This piece carries a gear motor beside a wheel axle and lets the chain between them be tensioned. The axle's centre on the supporting cheek's outer face is the datum. The cheek is 200 mm high, with M16 threads at (156, -53), (156, 23), (200, -53) and (200, 23) mm; the axle's flange takes up a radius of 98 mm. The reducer, 180 mm square, comes against the back at (330.6, -34.7), with a 160 mm pilot and four M12 threads on a 215 mm circle at 45°. A chain guard stands on two M8 posts at (235.4, -59.9) and (242.7, 9.7). A tensioning lug, 20 x 30 mm, joins the back at (250, 78), and its jack screw bears on the cheek's end, 15 mm behind the cheek's outer face. The chain runs 58 mm outside the cheek and pulls with 16.8 kN, at peak twice that. Slack to take up: 8 mm. Yearly number: 96.

The chain pulls 48 mm outside the plate's middle, and at peak the jack screw holds against it 25 mm inside, so together they bend the plate with 33.5 x 0.073 = 2.45 kN m. Through the slots, 165 mm of a 20 mm plate remain: 11,000 mm³ and 222 MPa. S355 at that thickness is enough, and it can be laser cut.

Four slots, 17.5 mm wide and 8 mm longer than that, let the motor slide along the cheek. At rated pull the most loaded M16 bolt has to hold about 12 kN, against some 16 kN of friction. At peak the jack screw takes the pull and the slots' edges the turning.

The outline starts 120 mm from the axle, clear of its flange, and widens round the reducer. The pilot bore is milled after the lug is welded on, as it sets the sprocket's place. The four M12 holes are countersunk, to keep the screws' heads away from the chain. Two M8 threads take the guard's posts.

The model, in FreeCAD:

```python
"""Drive plate. Own origin on the axle, z = 0 on the cheek; the slots let it slide to tension the chain."""

import math
import FreeCAD as App
import Part
from FreeCAD import Vector

CLEARANCE = {4: 4.5, 5: 5.5, 6: 6.6, 8: 9, 10: 11, 12: 13.5, 16: 17.5, 20: 22, 24: 26, 30: 33}  # ISO 273 medium


def polar(radius, angle):
    return (radius * math.cos(math.radians(angle)), radius * math.sin(math.radians(angle)))


def ring(radius, count, start=0):
    return [polar(radius, start + 360 * k / count) for k in range(count)]


def corners(u, v, centre=(0, 0)):
    return [(centre[0] + a * u, centre[1] + b * v) for a in (-1, 1) for b in (-1, 1)]


ROCKER_H = 200
CHAIN_PITCH = 25.4
LINKS = 48
WHEEL_TEETH = 28
PINION_TEETH = 15
CHAIN_DROP = 6


def pitch_radius(teeth):
    return CHAIN_PITCH / 2 / math.sin(math.pi / teeth)


def chain_centres():
    """The distance at which the chain closes."""
    centres = LINKS * CHAIN_PITCH / 4
    for _ in range(20):
        lean = math.asin((pitch_radius(WHEEL_TEETH) - pitch_radius(PINION_TEETH)) / centres)
        engaged = WHEEL_TEETH * (0.5 + lean / math.pi) + PINION_TEETH * (0.5 - lean / math.pi)
        centres = (LINKS - engaged) * CHAIN_PITCH / 2 / math.cos(lean)
    return centres


CENTRES = chain_centres()
MOTOR_AT = polar(CENTRES, -CHAIN_DROP)
DRIVE_T, DRIVE_BOLTS, DRIVE_SLIDE = 20, corners(22, 38, (178, -15)), 8
GEAR_PILOT = 160
GEAR_SCREWS = ring(107.5, 4, 45)
GUARD_POSTS = [(-92, -35), (-92, 35)]  # from the drive sprocket, along the line of centres


def tapped(size, x, y):
    return Part.makeCylinder(size / 2, DRIVE_T, Vector(x, y, 0))


def countersunk(size, x, y):
    sink = 1.12 * size
    hole = Part.makeCylinder(CLEARANCE[size] / 2, DRIVE_T, Vector(x, y, 0))
    # 90 degree countersink: as deep as its radius
    return hole.fuse(Part.makeCone(sink, 0, sink, Vector(x, y, DRIVE_T), Vector(0, 0, -1)))


def slot(length, width, x, y):
    a, r = length / 2, width / 2
    wire = Part.Wire([
        Part.LineSegment(Vector(x - a, y - r, 0), Vector(x + a, y - r, 0)).toShape(),
        Part.Arc(Vector(x + a, y - r, 0), Vector(x + a + r, y, 0), Vector(x + a, y + r, 0)).toShape(),
        Part.LineSegment(Vector(x + a, y + r, 0), Vector(x - a, y + r, 0)).toShape(),
        Part.Arc(Vector(x - a, y + r, 0), Vector(x - a - r, y, 0), Vector(x - a, y - r, 0)).toShape(),
    ])
    return Part.Face(wire).extrude(Vector(0, 0, DRIVE_T))


def along(angle, points):
    turn = App.Rotation(Vector(0, 0, 1), angle)
    return [tuple(turn.multVec(Vector(u, v, 0)))[:2] for u, v in points]


u, v = MOTOR_AT
outline = [(120, -ROCKER_H / 2), (200, -ROCKER_H / 2), (230, v - 100), (u + 100, v - 100), (u + 100, v + 100), (u + 30, ROCKER_H / 2), (120, ROCKER_H / 2)]
wire = Part.makePolygon([Vector(x, y, 0) for x, y in outline + outline[:1]])
plate = Part.Face(wire).extrude(Vector(0, 0, DRIVE_T))
upright = [e for e in plate.Edges if abs(e.CenterOfMass.z - DRIVE_T / 2) < 1e-6]
plate = plate.makeFillet(12, upright)

holes = [slot(DRIVE_SLIDE, CLEARANCE[16], x, y) for x, y in DRIVE_BOLTS]
holes.append(Part.makeCylinder(GEAR_PILOT / 2 + 0.02, DRIVE_T, Vector(u, v, 0)))
holes += [countersunk(12, u + x, v + y) for x, y in GEAR_SCREWS]
holes += [tapped(8, u + x, v + y) for x, y in along(-CHAIN_DROP, GUARD_POSTS)]

result = plate.cut(holes)
Part.show(result)
```
